The little finger's first link needs a grip pad: five a year. When the hand carries a bag, this pad takes 25 N on its front.

The link is 36 mm from axis to axis. Its aluminium bone is 10 mm wide and lies from 3 mm behind the plane of the axes to 0.2 mm in front. At both ends a hinge tongue, 7 mm wide, stands up to 1.2 mm in front and reaches 15 mm in from its axis. Leave 9 mm free at each axis for the hinges to bend.

On the back, an actuator bracket and its rubber band cover the bone's width up to 17.3 mm from the palm-side axis. At the other end there is only an M2 nut in the middle of the bone, 11 mm from that axis. A sensor lead, up to 2.5 mm thick, runs along one side of the bone. It must be held there, yet come out sideways when it is replaced.

A bag handle wants a round, soft front, and the bone wants a flat back. I make the pad half round, 9.5 mm in radius and 15 mm long, moulded in silicone. It leaves 6 mm of rubber in front of the bone and 5 mm in front of the tongues. A round handle sinks into the crown and bears on some 8 x 8 mm of it, so 25 N are about 0.4 MPa. Silicone bears several MPa.

The bone lies in a fitted channel, with a shallower one for the tongues. Lips reach 0.8 mm behind each edge of the bone, so the pad snaps on before it is bonded. On the palm-side half I cut the lips away, as bracket and band lie there; the cut ends 17.6 mm from the axis.

A 2.5 mm hole on each side can take the lead. Each opens to the back through a 0.6 mm slit, so a lead is pressed in and pulled out without threading its plug through. But for the lips, the section is the same along its length. The channel's core draws out toward the palm side, where the opening is wider, which keeps the mould simple.

The model, in CadQuery:

```python
"""Sleeve short."""

import cadquery as cq

LEAD_IN = 0.3
HINGE_W = 10
BACK = 3
TONGUE_W = 7
TONGUE_T = 2.4
SCREW_X = 11
BONE_T = 3.2
LINKS = {"short": 36, "medium": 41, "long": 46, "thumb": 48}  # axis to axis
SLEEVE_START, SLEEVE_R, SLEEVE_CENTRE, SLEEVE_BACK, SLEEVE_LIP = 10.5, 9.5, 3.3, 5, 0.8
LEAD_Y, LEAD_Z, LEAD_D, LEAD_SLIT = 7.1, -2.9, 2.5, 0.6  # way of the fingertip's lead, which is pressed in through a slit
HEEL_L = 4.5
BAND_W = 1.8
BAND_HOOK = SCREW_X + HEEL_L
STATIONS = ["exhaust", "little base", "thumb opposition", "ring base", "inlet", "thumb base", "middle base", "middle second", "index base", "index second"]
FINGERS = {  # knuckle x, y; fan angle; first link; flexion of the base and of the second joint
    "index": (-84, 23, 1, "medium", 38, 30),
    "middle": (-84.5, -2.5, 10, "long", 30, 75),
    "ring": (-71, -27, 15, "medium", 30, 35),
    "little": (-61.5, -52, 18, "short", 30, 35),
}
LINK_OF = {**{digit: row[3] for digit, row in FINGERS.items()}, "thumb": "thumb"}
DIGITS = list(LINK_OF)


def make_sleeve(size):
    """Half-round grip pad, about the middle of its link; its lips close behind the bone."""
    length = LINKS[size] - 2 * SLEEVE_START
    half = length / 2
    sleeve = (
        cq.Workplane("YZ")
        .moveTo(0, -SLEEVE_CENTRE)
        .circle(SLEEVE_R)
        .extrude(half, both=True)
        .moveTo(0, -SLEEVE_BACK - SLEEVE_R / 2)
        .rect(3 * SLEEVE_R, SLEEVE_R)
        .extrude(half, combine="cut", both=True)
        .moveTo(0, -SLEEVE_BACK)
        .rect(HINGE_W - 2 * SLEEVE_LIP, SLEEVE_BACK)
        .extrude(half, combine="cut", both=True)
        .moveTo(0, BONE_T / 2 - BACK)
        .rect(HINGE_W, BONE_T)
        .extrude(half, combine="cut", both=True)
        .moveTo(0, 0)
        .rect(TONGUE_W, TONGUE_T)
        .extrude(half, combine="cut", both=True)
        .pushPoints([(LEAD_Y, LEAD_Z), (-LEAD_Y, LEAD_Z)])
        .circle(LEAD_D / 2)
        .extrude(half, combine="cut", both=True)
        .pushPoints([(y, LEAD_Z - SLEEVE_BACK / 2) for y in (LEAD_Y, -LEAD_Y)])
        .rect(LEAD_SLIT, SLEEVE_BACK)
        .extrude(half, combine="cut", both=True)
    )
    ends = (-1, 1) if any(LINK_OF[digit] == size and f"{digit} second" in STATIONS for digit in DIGITS) else (-1,)
    for end in ends:  # room for brackets and bands
        room = cq.Workplane("XY").box(2 * (BAND_HOOK + BAND_W + LEAD_IN), HINGE_W, BACK)
        sleeve = sleeve.cut(room.translate((end * LINKS[size] / 2, 0, -1.5 * BACK)))
    return sleeve


result = make_sleeve("short")
```
